One track unit of a small robot hangs from this plate under the deck. Take x from the robot's middle, z from the road wheels' axes and y = 0 at the plate's outer face, which is flush with the deck's edge. The deck's underside is at z = 82, with M3 screws at x = 101 and 223, 7.5 mm inboard. Four wheel axles are held by M3 screws at x = 58.5, 113, 167.5 and 222. An idler axle at (117, 52) must slide from -4 to +7 mm along a line at 110 degrees. A gearmotor sits inside: its 12 mm boss at (265.5, 49.5), four M3 screws on a 31 mm circle round (258.5, 49.5), at ±30 and ±90 degrees. One wheel may carry 34 N, 27.6 mm outboard, with 15 N sideways at the floor, z = -28.7. Students want spare fixing holes. We need 1,000 a year, and 1,000 mirrored.

Everything bolts to one upright face, so I make the plate from 2 mm sheet, laser cut, with two tabs folded inward under the deck. 5052-H32 takes the 2 mm inside radius. The mirrored plate is the same blank folded the other way, so one cutting file serves all 2,000.

The loads bend the tabs with 15 x 111 + 34 x 28.6 = 2.6 N m. Over 20 mm of width at both screws that is about 100 MPa, against 160 at yield. But an end wheel loads mostly one tab, and a tab that takes it all on its one screw sees about 200 MPa and stays bent. Two screws a plate are therefore too few: the tabs' other holes, at x = 130 and 194, must take M3 screws too, and the deck has holes above them. With some 40 mm of width on each tab, one alone is back at about 100 MPa; how evenly its two screws share the load needs a test. The tab holes are drilled after folding, so the bend's error does not shift them.

Axle holes are 3.2 mm, close on M3, because they set the wheels' height. The idler gets a slot of the same width. The motor's boss passes through a 12.4 mm hole, and a rounded nose follows the gearbox. The spare area holds slanted slots, M3 and 2.5 mm holes and a second motor seat.

The part in CadQuery (millimetres):

```python
"""Side plate A. Front left and rear right. The outer face lies at y = 0, the road wheels at z = 0."""

from math import cos, radians, sin, tan
import cadquery as cq

M3_HOLE = 3.4
AXLE_HOLE = 3.2
ROAD_X = [222 - 54.5 * k for k in range(4)]
IDLER_X, IDLER_Z = 117, 52
IDLER_SLOT_ANGLE, IDLER_TRAVEL = 110, (-4, 7)  # sets the track's tension, over the length of one link
SPROCKET_X, SPROCKET_Z = 265.5, 49.5
PLATE_Y, PLATE_TOP = 120, 82
DECK_COLUMNS = [223, 194, 165, 130, 101, 72]
DECK_ROW = 112.5
GEARBOX_CIRCLE = 31
SHAFT_OFFSET = 7
MOTOR_X = SPROCKET_X - SHAFT_OFFSET
MOTOR_SCREW_ANGLES = [-90, -30, 30, 90]
PLATE_T, BEND_R, TAB_W, PLATE_BOTTOM = 2, 2, 15, -6.5
TABS = [(94, 141), (186, 232)]
TAB_HOLE_X = [DECK_COLUMNS[k] for k in (4, 3, 1, 0)]
NOTCH_Z, NOSE_R, TAIL_X = PLATE_TOP - 4.5, 20.5, 47
BOSS_HOLE = 12.4
SPARE_SEAT, SPARE_SEAT_HOLES = (190, 52.5), 19
SLANT_X, SLANT_Z, SLANT_PITCH, SLANT_L, SLANT_W, SLANT_ANGLE = [120.5, 175.5, 230.5], 26, 11, 15, 3, 48
SPARE_HOLES = [(95, 13.5), (149.5, 13.5), (204, 13.5), (257, 14.5), (221.5, 45.5)]
LAMP_HOLES_AT, LAMP_HOLE_PITCH, LAMP_HOLE_D = (145, 60.5), 8, 2.5


def polar(radius, angle, centre=(0, 0)):
    return centre[0] + radius * cos(radians(angle)), centre[1] + radius * sin(radians(angle))


def side_plate_web():
    """The upright part of the side plate, up to where the tabs start to bend."""
    bend_z = PLATE_TOP - BEND_R - PLATE_T
    motor = (MOTOR_X, SPROCKET_Z)
    nose_top, nose_bottom = polar(NOSE_R, 80, motor), polar(NOSE_R, -50, motor)
    inner, outer = TABS[0][0], TABS[1][1]
    shoulder = (outer, nose_top[1] + (nose_top[0] - outer) * tan(radians(10)))
    throat = polar(-15, 40, nose_bottom)
    lower = [throat, (throat[0], 10), (245, 8.5), (232, PLATE_BOTTOM), (TAIL_X, PLATE_BOTTOM), (TAIL_X, 12), (inner, 29)]
    upper = [(inner, bend_z), (TABS[0][1], bend_z), (TABS[0][1], NOTCH_Z), (TABS[1][0], NOTCH_Z), (TABS[1][0], bend_z),
             (outer, bend_z), shoulder, nose_top]
    web = (
        cq.Workplane("XZ")
        .polyline([nose_bottom, *lower, *upper])
        .threePointArc(polar(NOSE_R, 0, motor), nose_bottom)
        .close()
        .extrude(PLATE_T)
    )
    for (x, z), radius in zip([*lower, shoulder], [14, 4, 12, 8, 6, 6, 8, 2.5]):
        web = web.edges(cq.selectors.NearestToPointSelector((x, -PLATE_T / 2, z))).fillet(radius)

    # Seats for a 37 mm gearmotor, at the nose and a spare one
    web = web.pushPoints([(SPROCKET_X, SPROCKET_Z), SPARE_SEAT]).circle(BOSS_HOLE / 2).cutBlind(PLATE_T)
    spare_motor = (SPARE_SEAT[0], SPARE_SEAT[1] - SHAFT_OFFSET)
    screws = [polar(GEARBOX_CIRCLE / 2, a, motor) for a in MOTOR_SCREW_ANGLES]
    screws += [polar(GEARBOX_CIRCLE / 2, a + 90, spare_motor) for a in MOTOR_SCREW_ANGLES]
    web = web.pushPoints(screws + SPARE_HOLES).circle(M3_HOLE / 2).cutBlind(PLATE_T)

    # Axles: holes for the road wheels, and a slot for the idler
    web = (
        web.pushPoints([(x, 0) for x in ROAD_X])
        .circle(AXLE_HOLE / 2)
        .cutBlind(PLATE_T)
        .pushPoints([polar(sum(IDLER_TRAVEL) / 2, IDLER_SLOT_ANGLE, (IDLER_X, IDLER_Z))])
        .slot2D(IDLER_TRAVEL[1] - IDLER_TRAVEL[0] + AXLE_HOLE, AXLE_HOLE, IDLER_SLOT_ANGLE)
        .cutBlind(PLATE_T)
    )

    return (
        web.pushPoints([polar(SPARE_SEAT_HOLES / 2, a, SPARE_SEAT) for a in (0, 180)])
        .circle(LAMP_HOLE_D / 2)
        .cutBlind(PLATE_T)
        .pushPoints([(x + k * SLANT_PITCH, SLANT_Z) for x in SLANT_X for k in (-1, 0, 1)])
        .slot2D(SLANT_L, SLANT_W, SLANT_ANGLE)
        .cutBlind(PLATE_T)
        .pushPoints([(LAMP_HOLES_AT[0] + (i - 2.5) * LAMP_HOLE_PITCH, LAMP_HOLES_AT[1] + (j - 0.5) * LAMP_HOLE_PITCH)
                     for i in range(6) for j in range(2)])
        .circle(LAMP_HOLE_D / 2)
        .cutBlind(PLATE_T)
    )


plate, outer_r = side_plate_web(), BEND_R + PLATE_T
bend_z = PLATE_TOP - outer_r
bend_centre = (-outer_r, bend_z)
for start, end in TABS:
    tab = (
        cq.Workplane("YZ", origin=(start, 0, 0))
        .moveTo(0, bend_z)
        .threePointArc(polar(outer_r, 45, bend_centre), (-outer_r, PLATE_TOP))
        .lineTo(-TAB_W, PLATE_TOP)
        .lineTo(-TAB_W, PLATE_TOP - PLATE_T)
        .lineTo(-outer_r, PLATE_TOP - PLATE_T)
        .threePointArc(polar(BEND_R, 45, bend_centre), (-PLATE_T, bend_z))
        .close()
        .extrude(end - start)
    )
    plate = plate.union(tab)

result = (
    plate.copyWorkplane(cq.Workplane("XY", origin=(0, 0, PLATE_TOP)))
    .pushPoints([(x, DECK_ROW - PLATE_Y) for x in TAB_HOLE_X])
    .hole(M3_HOLE, PLATE_T)
)
```
